Under the three poles of a 12 kV vacuum circuit breaker, live metal comes within 70 mm of the earthed steel floor of a dry tank, where a 75 kV impulse would ask for 120 mm of open air; design the insulating barrier that lies in this gap, 1,500 a year. Measured from the middle of the floor's upper face, it is carried by two upright side barriers, 3 mm thick, whose inner faces stand 219.5 mm to either side and which it must also hold apart; each has three slots with full round ends, 62.4 mm long overall and 3.2 mm high, centred 27 mm up, at 0 and ±175 mm, and is slid on from its own side. The tank's walls stand 257 mm away beyond the side barriers and 269 mm away at the other two ends, upright phase barriers end 28.6 mm above the floor, and dew that falls on the part must run off to the floor.

This barrier must insulate, carry itself in six slots, space its neighbours and let dew through. It is routed from 3 mm GPO-3, a glass-mat laminate that insulates and is stiff enough to need no frame; in slots 3.2 mm high it has 0.2 mm of play, but only 0.1 mm at the edges of its tenons, which reach 0.4 mm into the slots' round ends. Stock sheet can run a few tenths over 3 mm and would jam there, since nothing above 3.1 mm enters, so it is ordered with 3 mm as its upper limit. A few tenths less do no harm: they add play and a little sag, and take about a tenth of the insulation's thickness.

Three tenons on each side, 60 mm wide, enter the slots. They measure 458 mm from tip to tip, so they stand 6.5 mm out beyond the side barriers and can't slip back out of them. Between the tenons, four lands measure 438.8 mm across, against 439 mm between the side barriers: these set the spacing.

Everywhere else the edge stands back 6.5 mm from the side barriers. That leaves openings 27.5 mm long between lands and tenons, and longer ones at the corners, where dew drains to the floor. The inside corners have a radius of 2.5 mm, so one 4.76 mm cutter can follow the whole outline.

The part in build123d (millimetres):

```python
"""Floor barrier. Four lands space it between the side barriers, and dew drains off between them and the tenons.

The origin is in the middle of the barrier, 27 mm above the tank floor's upper face; x runs from one side barrier to the other.
"""

from math import cos, radians, sin
from build123d import *

BARRIER_Y = 264
BARRIER_T = 3  # upper limit for the sheet; over 3.1 it would jam in the slots' round ends
BARRIER_SLOT = 3.2
CELL_X = 221
TENON_W = 60
PHASES = (-1, 0, 1)
POLE_PITCH = 175


def polar(r, angle, about=(0, 0)):
    return about[0] + r * cos(radians(angle)), about[1] + r * sin(radians(angle))


def blend(flat, radius):
    """Rounds the inside corners of the sketch that is open."""
    face, ways = flat.face(), range(2, 360, 5)
    fillet([v for v in face.outer_wire().vertices() if sum(face.is_inside(polar(0.1, a, (v.X, v.Y))) for a in ways) > len(ways) / 2 + 1], radius)


with BuildPart() as barrier:
    with BuildSketch() as flat:
        RectangleRounded(2 * (CELL_X - 8), 2 * BARRIER_Y, 5)
        with GridLocations(0, POLE_PITCH, 1, len(PHASES) - 1):
            RectangleRounded(2 * CELL_X - BARRIER_SLOT, TENON_W, 3)
        with GridLocations(0, POLE_PITCH, 1, len(PHASES)):
            RectangleRounded(2 * (CELL_X + 8), TENON_W, 3)
        blend(flat, 2.5)
    extrude(amount=BARRIER_T / 2, both=True)

result = barrier.part
```
